This is the upper rear cover of a robot's trunk and its operating panel; 30 a year. Heights are from a row of seven M3 threads, 31 mm apart, in a lip 2.5 mm behind the surface. The cover below uses the first, third, fifth and seventh; this one may use the rest. At 160 mm a level plate has two M3 threads, 31 mm to each side and 46 mm inside the surface. The side covers' opening is 236.6 mm wide up to 126 mm; from there its sides slant inward, to 100.6 mm at 167 mm.

It carries snap-in parts made for a 2.5 mm wall: two meters (46 × 28 mm) and a stop switch (21 × 15) at about 98 mm; four rockers (21 × 15) at 49 mm; two gauges and the main switch (30 × 12) at 66 mm; and a charging port (13 × 24) at 55 mm. A service socket at 56 mm (opening 7 × 12 mm, two M2.5 threads 20 mm apart, one above the other) and three data sockets (opening 17 × 8 mm, two M3 threads 28 mm apart, side by side) are screwed on behind the wall. Rockers and main switch stand 4.5 mm proud and must not be knocked by accident; the stop switch must be easy to hit.

Fifteen cut-outs and a recess in a curved shell cost nothing extra in a print, so I print the panel in ASA, then fill and paint it.

Rockers, gauges and main switch share a recess, 132 by 36 mm and 5 mm deep. Their 4.5 mm levers then stay below the surface, where a passing hand doesn't move them. The stop switch stays outside on the open face. The wall is 2.5 mm at every snap-in part, also behind the recess, because the barbs need that thickness. Each snap-in part's cut-out is 2 mm smaller than its bezel, which hides the edge.

The lower edge is stepped by 5 mm up and down, with a tongue at each of its three screws. It interlocks with the cover below, so one row of threads holds both. At the top, two posts 10 mm thick stand on the metal plate and take the other two screws. The data sockets sit on the slope above the stop switch.

The part in build123d (millimetres):

```python
"""Control panel. Its origin is on the floor under the middle of the trunk; x points to the rear and z up.
The row of seven threads is at z = 1034, and the surface round the switches at x = 97."""

import math
from functools import cache
from build123d import *

CLEAR = {2: 2.4, 2.5: 2.9, 3: 3.4, 4: 4.5, 5: 5.5, 6: 6.6, 8: 9}
CAP_HEAD = {2: 3.8, 2.5: 4.5, 3: 5.5, 4: 7, 5: 8.5, 6: 10}  # ISO 4762
PELVIS_X = 72
PELVIS_Y = 57
TORSO_X, TORSO_Y, TORSO_BOTTOM, TORSO_TOP, TORSO_CORNER = 97, 138, 853.5, 1208, 24
TORSO_SIDE = [(PELVIS_X, TORSO_BOTTOM), (TORSO_X, 922), (TORSO_X, 1168), (58, TORSO_TOP)]  # half depth, z
TORSO_FRONT = [(PELVIS_Y, TORSO_BOTTOM), (TORSO_Y, 940), (TORSO_Y, 1166), (70, TORSO_TOP)]  # half width, z
SKIN = 2.5
SEAM = 0.3
PANEL_Y = 118
BACK_SEAM_Z = 1034
BRIDGE_TOP = 1194
CUT, KEEP = Mode.SUBTRACT, Mode.INTERSECT
X, Y, Z = Vector(1, 0, 0), Vector(0, 1, 0), Vector(0, 0, 1)
WAYS = {"x": X, "y": Y, "z": Z}


def corners_of(w, h, u=0, v=0):
    return [(u + a * w / 2, v + b * h / 2) for a, b in ((1, 1), (-1, 1), (-1, -1), (1, -1))]


def level(axis, at):
    """The sketch plane across an axis. Its coordinates are (y, z), (x, z) or (x, y)."""
    return {"x": Plane.YZ.offset(at), "y": Plane.XZ.offset(-at), "z": Plane.XY.offset(at)}[axis]


def outline(corners, chamfer=False):
    """A face through (u, v) corners; a third number is the corner's radius, or its chamfer."""
    spots, ends = [Vector(*c[:2]) for c in corners], []
    for k, c in enumerate(corners):
        p, size = spots[k], c[2] if len(c) > 2 else 0
        a, b = (spots[k - 1] - p).normalized(), (spots[(k + 1) % len(spots)] - p).normalized()
        half = math.radians(a.get_angle(b)) / 2
        back = size if chamfer or not size else size / math.tan(half)
        crown = p + (a + b).normalized() * (size / math.sin(half) - size) if size and not chamfer else None
        ends.append((p + a * back, crown, p + b * back))
    edges = []
    for (start, crown, end), following in zip(ends, ends[1:] + ends[:1]):
        if (end - start).length > 1e-6:
            edges.append(Edge.make_three_point_arc(start, crown, end) if crown is not None else Edge.make_line(start, end))
        if (following[0] - end).length > 1e-6:
            edges.append(Edge.make_line(end, following[0]))
    return Face(Wire(edges))


def disc(d, u=0, v=0):
    return Pos(u, v) * Face(Wire.make_circle(d / 2))


def pad(w, h, r=0, u=0, v=0):
    return outline([(*c, r) for c in corners_of(w, h, u, v)])


def prism(faces, axis, start, end, mode=Mode.ADD):
    """Extrudes a sketch, or a list of them, along an axis from one level to another."""
    faces = faces if isinstance(faces, list) else [faces]
    extrude([level(axis, min(start, end)) * f for f in faces], amount=abs(end - start), dir=WAYS[axis], mode=mode)


def slab(faces, at, start, end, mode=Mode.ADD):
    """The same on a slanted place."""
    faces = faces if isinstance(faces, list) else [faces]
    add([at * Solid.extrude(Pos(0, 0, start) * f, Z * (end - start)) for f in faces], mode=mode)


def seat(at, out, across=None):
    """A place on a face, its z pointing out of the work: holes and their screws share it."""
    return Location(Plane(at, x_dir=across, z_dir=out))


def seats(points, axis, at, way=1):
    return [seat(level(axis, at).from_local_coords(p), WAYS[axis] * way) for p in points]


def sink(places, profile):
    tool = Solid.revolve(Plane.XZ * outline([(0, profile[0][1]), *((d / 2, z) for d, z in profile), (0, profile[-1][1])]), 360, Axis.Z)
    add([p * tool for p in places], mode=CUT)


def holes(places, d, depth, above=0):
    sink(places, [(d, above), (d, -depth)])


def counterbored(places, size, depth, above, d=None):
    """The places are where the heads bear."""
    sink(places, [(d or CAP_HEAD[size] + 1, above), (d or CAP_HEAD[size] + 1, 0), (CLEAR[size], 0), (CLEAR[size], -depth)])


def eased(rows, z, blend=8):
    """The half size at a height, along a polyline whose corners are eased over +-blend."""
    slopes = [(b[0] - a[0]) / (b[1] - a[1]) for a, b in zip(rows, rows[1:])]
    ramp = lambda t: 0 if t < -blend else t if t > blend else (t + blend) ** 2 / (4 * blend)
    return rows[0][0] + slopes[0] * (z - rows[0][1]) + sum((q - p) * ramp(z - row[1]) for p, q, row in zip(slopes, slopes[1:], rows[1:]))


def torso_section(z, inset):
    sizes = [eased(rows, z) - inset * math.hypot(1, eased(rows, z + 0.5) - eased(rows, z - 0.5)) for rows in (TORSO_SIDE, TORSO_FRONT)]
    return pad(2 * sizes[0], 2 * sizes[1], TORSO_CORNER - inset - max(0, 914 - z, 4 * (z - 1176) / 3) / 6)


@cache
def torso_skin(inset=0):
    section = lambda z: Pos(0, 0, z) * torso_section(z, inset).outer_wire()
    zones = [(TORSO_BOTTOM - bool(inset), 914), (914, 921, 928, 934, 941, 948), (948, 1158), (1158, 1162, 1167, 1172, 1176), (1176, TORSO_TOP - inset)]
    with BuildPart() as skin:
        add([Solid.make_loft([section(z) for z in zone], ruled=len(zone) == 2) for zone in zones])
    return skin.part


def on_slope(rows, k, z, way, across=0):
    """A place on the k-th slope of the front or back (TORSO_SIDE) or of a side (TORSO_FRONT); its x is level and its y runs uphill."""
    (a, za), (b, zb) = rows[k], rows[k + 1]
    out = X * way if rows is TORSO_SIDE else Y * way
    return seat(out * eased(rows, z) + Z * z + Z.cross(out) * across, out * (zb - za) - Z * (b - a), Z.cross(out))


def spots(at, points, depth=0):
    return [at * Pos(u, v, -depth) for u, v in points]


def panel_outline(way, grow=0):
    """Seen along x. The back's lower end, with its notch, belongs to the cover below; back_seam cuts it off this part."""
    tongue = [(52 - grow, 936 - grow, 2), (52 - grow, 928 - grow, 2)] if way > 0 else []
    half = [*tongue, (PANEL_Y + grow, 928 - grow, 20), (PANEL_Y + grow, 1160, 14), (50 + grow, 1201, 0), (50 + grow, 1220, 0)]
    return outline(half + [(-y, z, r) for y, z, r in half[::-1]])


def back_seam(grow):
    """The back's two panels interlock, each with a tongue for every other screw."""
    steps = [(BACK_PITCH * (k - 3.5 + side) + (grow if (k + side) % 2 else -grow), BACK_SEAM_Z + (5 if k % 2 == 0 else -5) + grow) for k in range(7) for side in (0, 1)]
    return outline([(-150, 900), (150, 900), (150, steps[-1][1]), *steps[-2:0:-1], (-150, steps[0][1])])


BACK_PITCH, PANEL_X = 31, 42
BACK_SEATS = seats([(BACK_PITCH * k, BACK_SEAM_Z) for k in range(-3, 4)], "x", TORSO_X)
CREST_SEATS = {way: seats([(way * 51, y) for y in (-31, 31)], "z", TORSO_TOP - 2) for way in (1, -1)}
PORTS = [on_slope(TORSO_SIDE, 2, z, 1, y) for y, z in ((-29, 1193), (29, 1193), (0, 1182))]
PORT_POINTS = [(-14, 0), (14, 0)]
RECESS, RECESS_DEPTH = (132, 36, -2, 1092), 5
SERVICE, SERVICE_POINTS = (-88, 1090), [(0, -10), (0, 10)]
METER, ROCKER, SLOT, STOP_SWITCH, XT30, XT90 = (46, 28), (21, 15), (30, 12), (21, 15), (9, 14), (13, 24)
PANEL = [("Meter", METER, y, 1132, 0) for y in (-68, 66)] + [("Stop switch", STOP_SWITCH, 9, 1133, 0), ("Service socket", XT30, *SERVICE, 0), ("Charging port", XT90, 80, 1089, 0)]
PANEL += [("Start switch", ROCKER, -50, 1083, RECESS_DEPTH)] + [("Rocker switch", ROCKER, y, 1083, RECESS_DEPTH) for y in (-18, 13, 44)]
PANEL += [("Display", SLOT, y, 1100, RECESS_DEPTH) for y in (-46, -3)] + [("Main switch", SLOT, 40, 1100, RECESS_DEPTH)]
SERVICE_SEATS = spots(seat((TORSO_X, *SERVICE), X, Y), SERVICE_POINTS)


def shell():
    add(torso_skin())
    add(torso_skin(SKIN), mode=CUT)


def panel(way):
    """The front or the back of the shell, with the posts that stand on the level plate, whose top is at BRIDGE_TOP."""
    shell()
    prism(panel_outline(way), "x", way * PANEL_X, way * 110, KEEP)
    prism([disc(10, p.position.X, p.position.Y) for p in CREST_SEATS[way]], "z", BRIDGE_TOP, TORSO_TOP - 1)
    counterbored(CREST_SEATS[way], 3, 13, 3)


w, h, y, z = RECESS
with BuildPart() as piece:
    panel(1)
    prism(back_seam(SEAM / 2), "x", 80, 110, CUT)
    prism(pad(w + 4, h + 4, 4, y, z), "x", TORSO_X - RECESS_DEPTH - SKIN, TORSO_X - 1)
    prism(pad(w, h, 2, y, z), "x", TORSO_X - RECESS_DEPTH, TORSO_X + 1, CUT)
    prism([pad(size[0] - 2, size[1] - 2, 0, y, z) for _, size, y, z, _ in PANEL], "x", 80, 110, CUT)
    holes(BACK_SEATS[1::2], CLEAR[3], 4, 1)
    holes(SERVICE_SEATS, CLEAR[2.5], 4, 1)
    for at in PORTS:
        slab(pad(17, 8, 1), at, -4, 1, CUT)
        holes(spots(at, PORT_POINTS), CLEAR[3], 4, 1)

result = piece.part
```
